A rover's suspension arm swings beside the body, and a pin on it must be stopped at both ends of its travel. This piece holds the two buffers that the pin meets. Two are needed a year.

The datum is the middle of the travel, on the body wall's outer face:

- The pin is 18 mm thick and points at the wall. Its centre stops 16.5 mm above and below the datum.
- Each polyurethane buffer is 20 mm across and 6 mm thick, with an M5 stud 6 mm long. Its axis lies 19 mm off the wall.
- A stop takes 1.5 kN.
- The wall has four M5 threads, 18 mm above and below and 11 mm before and behind. Two M4 screws pass on into a bulkhead, 17.1 mm above and 6.9 mm below, in line with the datum.
- The arm sweeps past 32.5 mm off the wall. A flange begins 19.6 mm ahead of the datum.

Two buffers facing each other across a gap are what a channel offers ready-made, so I saw 36 mm from a 75 × 30 × 6 mm aluminium section and drill it in a jig. No weld or bend is needed.

The sizes add up across the travel: 33 mm of pin movement, the 18 mm pin and two 6 mm buffers make 63 mm, which is the channel's inside width. The 30 mm flanges back the whole buffer, which ends 29 mm off the wall, and clear the arm by 2.5 mm.

A flange bends at its root, 13 mm from the buffer's axis: 1,500 N × 13 mm over 36 × 6² / 6 = 216 mm³ gives 90 MPa, well below the yield of 6061-T6. The 36 mm length leaves 1.6 mm to the flange ahead. One M5 thread in each channel flange takes a buffer's stud; the back has clearance holes for all six screws.

CAD program (CadQuery, mm):

```python
"""Stop channel."""

import math
import cadquery as cq

CLEAR = {3: 3.4, 4: 4.5, 5: 5.5, 6: 6.6, 8: 8.4, 10: 10.5}  # clearance holes
PIVOT_Z = 302
ROCKER_DROP = 15
ROCKER_LIFT = 16.8
STOP_D = 18
BUFFER_H = 6
BUFFER_OUT = 19
CHANNEL_W, CHANNEL_H, CHANNEL_WALL, CHANNEL_L, CHANNEL_PITCH = 75, 30, 6, 36, (36, 22)
STOP_DOWN, STOP_UP = (math.sin(math.radians(angle)) for angle in (ROCKER_DROP, ROCKER_LIFT))
STOP_R = (CHANNEL_W - 2 * (CHANNEL_WALL + BUFFER_H) - STOP_D) / (STOP_DOWN + STOP_UP)
CHANNEL_Z = PIVOT_Z + STOP_R * (STOP_UP - STOP_DOWN) / 2
BELLY = 270
WALL_H = 76
MID_Z = BELLY + WALL_H / 2
BULKHEAD_PITCH = 24


def corners_of(w, h):
    return [(x * w / 2, y * h / 2) for x in (-1, 1) for y in (-1, 1)]


CHANNEL_SCREWS = corners_of(*CHANNEL_PITCH)
CHANNEL_BULKHEAD_SCREWS = [(MID_Z - CHANNEL_Z + k * BULKHEAD_PITCH / 2, 0) for k in (-1, 1)]

# Its back lies on y = 0, and x points up
inside = CHANNEL_W / 2 - CHANNEL_WALL
channel = (
    cq.Workplane("XY")
    .moveTo(-CHANNEL_W / 2, 0)
    .lineTo(CHANNEL_W / 2, 0)
    .lineTo(CHANNEL_W / 2, CHANNEL_H)
    .lineTo(inside, CHANNEL_H)
    .lineTo(inside, CHANNEL_WALL)
    .lineTo(-inside, CHANNEL_WALL)
    .lineTo(-inside, CHANNEL_H)
    .lineTo(-CHANNEL_W / 2, CHANNEL_H)
    .close()
    .extrude(CHANNEL_L / 2, both=True)
)
channel = channel.cut(
    cq.Workplane("YZ").moveTo(BUFFER_OUT, 0).circle(5 / 2).extrude(CHANNEL_W / 2, both=True)
)
for points, d in ((CHANNEL_SCREWS, 5), (CHANNEL_BULKHEAD_SCREWS, 4)):
    channel = channel.cut(
        cq.Workplane("XZ").pushPoints(points).circle(CLEAR[d] / 2).extrude(-CHANNEL_WALL)
    )

result = channel
```
